- Job: output shaft of a 5:1 planetary gearbox; it also carries the three planets. 3,000 a year.
- Datum: the shoulder that stops the driven hub, z = 0, with z toward the motor.
- Driven hub: bore 22, 36 long, key 6 x 6 x 32, M8 end screw.
- Ring nut M26 x 1, from z = 0.5 to 10.5.
- Two tapered roller bearings, bore 28, with a spacer between them: z = 10.5 to 50.5.
- Planets: 22.8 over the teeth, centres 18 off the axis, 120° apart, mid-plane z = 62.75. Each is 12.3 wide with its washers, goes in from the side and runs on an 8 mm pin.
- Sun: 15.6 across, z = 56 to 69.5; behind it a 20 mm hub nose.
- Room: 54 across, ending at z = 74.
- Loads: 48.5 N·m peak, 3 kN across the shaft at z = -18, 926 N on each pin. Runs in oil.

Torque and side load pass through the same piece, so shaft and carrier are one forging in 42CrMo4, turned, milled and ground on its seats. A joint between them would have to hold 48.5 N·m.

The head is 52 across, 1 mm clear of its room all round. Three windows, 12.5 x 27, take the planets from the side with 0.2 of end play. A shallow waist with sloping flanks leads their washers in. Walls 6 and 4 thick hold both ends of each pin, and the holes are reamed in line. Each hole stops 1 mm short of the front face, so the pin has a stop; a 4 mm vent lets air out.

A 22 mm bore clears the sun and the hub's nose. A round groove of 1 mm radius relieves the thread's end. At the shoulder, where the groove is only 0.2 deep, that form would be 1.2 wide and end 0.4 short of the corner, which would stay sharp and out of the grinding wheel's reach. So the groove there is flat, 21.6 across from z = -1.6 up to the shoulder, with a 0.2 radius in the corner that stays clear of the driven hub. This makes the shoulder the weakest section in bending: 3,000 x 18 / 989 = 55 MPa, against 3,000 x 25 / 1,426 = 53 MPa in the groove behind the thread.

CAD program (OpenSCAD, mm):

```openscad
// Carrier shaft.

$fn = 96;
eps = 0.01;

K6 = 0.01;
MODULE = 0.6;
SUN_TEETH = 24;
PLANET_TEETH = 36;
PLANETS = 3;
ORBIT = MODULE * (SUN_TEETH + PLANET_TEETH) / 2;
PIN_HOLE_D = 7.97;
PIN_FLOOR = 1;
PIN_VENT_D = 4;
PIN_LEAD = 0.4;
TAPER_BEARING = [28, 52, 16];
CONE_SEAT_D = TAPER_BEARING[0] + 0.025;
SPACER = [TAPER_BEARING[0] + 0.1, 35, 8];  // ground to each gauged pair for 0.02 of preload; the nut clamps cones and spacer with 90 Nm
NUT_THREAD = 26;
NUT_L = 10;
NUT_SETBACK = 0.5;  // the nut stays behind the shoulder, also on the widest bearings
CONE_SPAN = [NUT_SETBACK + NUT_L, NUT_SETBACK + NUT_L + 2 * TAPER_BEARING[2] + SPACER[2]];
// 22 k6 x 36, centre hole DIN 332 with M8
OUT_D = 22;
OUT_L = 36;
OUT_THREAD = 19;
SHOULDER_D = 24.8;
// DIN 6885 A, in a P9 keyway
KEY_W = 6;
KEY_L = 32;
KEY_DEPTH = 3.5;
KEYWAY_W = 5.98;
RELIEF_R = 1;
THREAD_END = 6;
SHOULDER_RELIEF = [OUT_D - 0.4, 1.6, 0.2];  // flat groove that runs on to the shoulder: floor, width, corner radius
THREAD_RELIEF = [NUT_THREAD - 1.6, THREAD_END + RELIEF_R, RELIEF_R];  // round groove behind the thread: floor, middle, radius
CARRIER_D = 52;
CARRIER_SPAN = [CONE_SPAN[1], 73];
CARRIER_BORE = 22;
WINDOW_SPAN = [56.5, 69];
WINDOW_W = 27;
WINDOW_R = 3.5;
WINDOW_FLOOR = 4;
WINDOW_LEAD = 0.7;
WINDOW_MID = (WINDOW_SPAN[0] + WINDOW_SPAN[1]) / 2;
WINDOW_ANGLES = [for (k = [0 : PLANETS - 1]) 90 + k * 360 / PLANETS];

// Outlines as [diameter, z]
CARRIER_SHANK = [
    [OUT_D - 2, -OUT_L],
    [OUT_D + K6, -OUT_L + 1],
    [OUT_D + K6, 0],
    [SHOULDER_D, 0],
    [NUT_THREAD, 0.6],
    [NUT_THREAD, THREAD_END + 2 * RELIEF_R],
    [CONE_SEAT_D - 0.6, THREAD_END + 2 * RELIEF_R],
    [CONE_SEAT_D, THREAD_END + 2 * RELIEF_R + 0.4],
    [CONE_SEAT_D, CARRIER_SPAN[0]],
    [CARRIER_D - 1, CARRIER_SPAN[0]],
    [CARRIER_D, CARRIER_SPAN[0] + 0.5]
];
CARRIER_WAIST = [
    [CARRIER_D, WINDOW_SPAN[0] - WINDOW_LEAD - 0.2],
    [CARRIER_D - 2 * WINDOW_LEAD, WINDOW_SPAN[0] + 0.2],
    [CARRIER_D - 2 * WINDOW_LEAD, WINDOW_SPAN[1] - 0.2],
    [CARRIER_D, WINDOW_SPAN[1] + WINDOW_LEAD + 0.2]
];
CARRIER_HEAD = [
    [CARRIER_D, CARRIER_SPAN[1] - 0.5],
    [CARRIER_D - 1, CARRIER_SPAN[1]]
];
CARRIER_POCKET = [
    [CARRIER_BORE, WINDOW_SPAN[0] - 1.5],
    [CARRIER_BORE, CARRIER_SPAN[1] - 0.5],
    [CARRIER_BORE + 1 + 2 * eps, CARRIER_SPAN[1] + eps]
];
PIN_L = CARRIER_SPAN[1] - CARRIER_SPAN[0] - PIN_FLOOR;

// M8
THREAD_D = 8;
COARSE = 1.25;
TAP_DRILL = 6.8;
CENTRE_D = 12.2;  // DIN 332 centre hole: the mouth of the 60 degree cone


// Half section of a round piece, closed along the axis.
module section(outside) {
    polygon(concat(
        [for (p = outside) [p[0] / 2, p[1]]],
        [[0, outside[len(outside) - 1][1]], [0, outside[0][1]]]
    ));
}

// Half section of a groove with a full radius at its floor.
module round_groove(floor_d, middle, radius) {
    hull()
        for (x = [radius, 5 * radius])
            translate([floor_d / 2 + x, middle])
                circle(radius);
}

// Half section of a flat groove that ends at the shoulder, z = 0, with round corners at its floor.
module shoulder_groove(floor_d, width, radius) {
    hull() {
        for (z = [-width + radius, -radius])
            translate([floor_d / 2 + radius, z])
                circle(radius);
        translate([floor_d / 2 + radius, -width])
            square([2 * width, width]);
    }
}

// A blind hole from z = 0 downward, with the drill's point.
module drilled(d, depth, point = 140) {
    rotate_extrude()
        polygon([
            [0, -depth - d / 2 / tan(point / 2)],
            [d / 2, -depth],
            [d / 2, eps],
            [0, eps]
        ]);
}

// A blind metric thread from z = 0 downward.
module tapped(thread) {
    drilled(TAP_DRILL, thread + 3 * COARSE);
    translate([0, 0, -thread])
        cylinder(h = thread + eps, d = THREAD_D);
}

module centre_hole(thread) {
    cone_h = (CENTRE_D - THREAD_D) / 2 / tan(30);
    tapped(thread);
    translate([0, 0, -cone_h])
        cylinder(h = cone_h + eps, r1 = THREAD_D / 2, r2 = CENTRE_D / 2 + eps * tan(30));
}

module keyway() {
    translate([0, OUT_D / 2 - KEY_DEPTH, -OUT_L / 2])
        rotate([-90, 0, 0])
            linear_extrude(KEY_W)
                hull()
                    for (side = [-1, 1])
                        translate([0, side * (KEY_L - KEYWAY_W) / 2])
                            circle(d = KEYWAY_W);
}

module window() {
    translate([WINDOW_FLOOR, 0, WINDOW_MID])
        rotate([0, 90, 0])
            linear_extrude(CARRIER_D / 2)
                offset(r = WINDOW_R)
                    square([WINDOW_SPAN[1] - WINDOW_SPAN[0] - 2 * WINDOW_R, WINDOW_W - 2 * WINDOW_R], center = true);
}

// A countersunk pin hole from z = 0 downward, with a vent through its floor.
module pin_hole() {
    translate([0, 0, -PIN_L])
        cylinder(h = PIN_L + eps, d = PIN_HOLE_D);
    translate([0, 0, -PIN_LEAD])
        cylinder(h = PIN_LEAD + eps, r1 = PIN_HOLE_D / 2, r2 = PIN_HOLE_D / 2 + PIN_LEAD + eps);
    translate([0, 0, -PIN_L - PIN_FLOOR - eps])
        cylinder(h = PIN_L + PIN_FLOOR, d = PIN_VENT_D);
}

module carrier() {
    difference() {
        rotate_extrude()
            difference() {
                section(concat(CARRIER_SHANK, CARRIER_WAIST, CARRIER_HEAD));
                shoulder_groove(SHOULDER_RELIEF[0], SHOULDER_RELIEF[1], SHOULDER_RELIEF[2]);
                round_groove(THREAD_RELIEF[0], THREAD_RELIEF[1], THREAD_RELIEF[2]);
                section(CARRIER_POCKET);
            }
        translate([0, 0, -OUT_L])
            rotate([180, 0, 0])
                centre_hole(OUT_THREAD);
        keyway();
        for (angle = WINDOW_ANGLES)
            rotate([0, 0, angle]) {
                window();
                translate([ORBIT, 0, CARRIER_SPAN[1]])
                    pin_hole();
            }
    }
}

carrier();
```
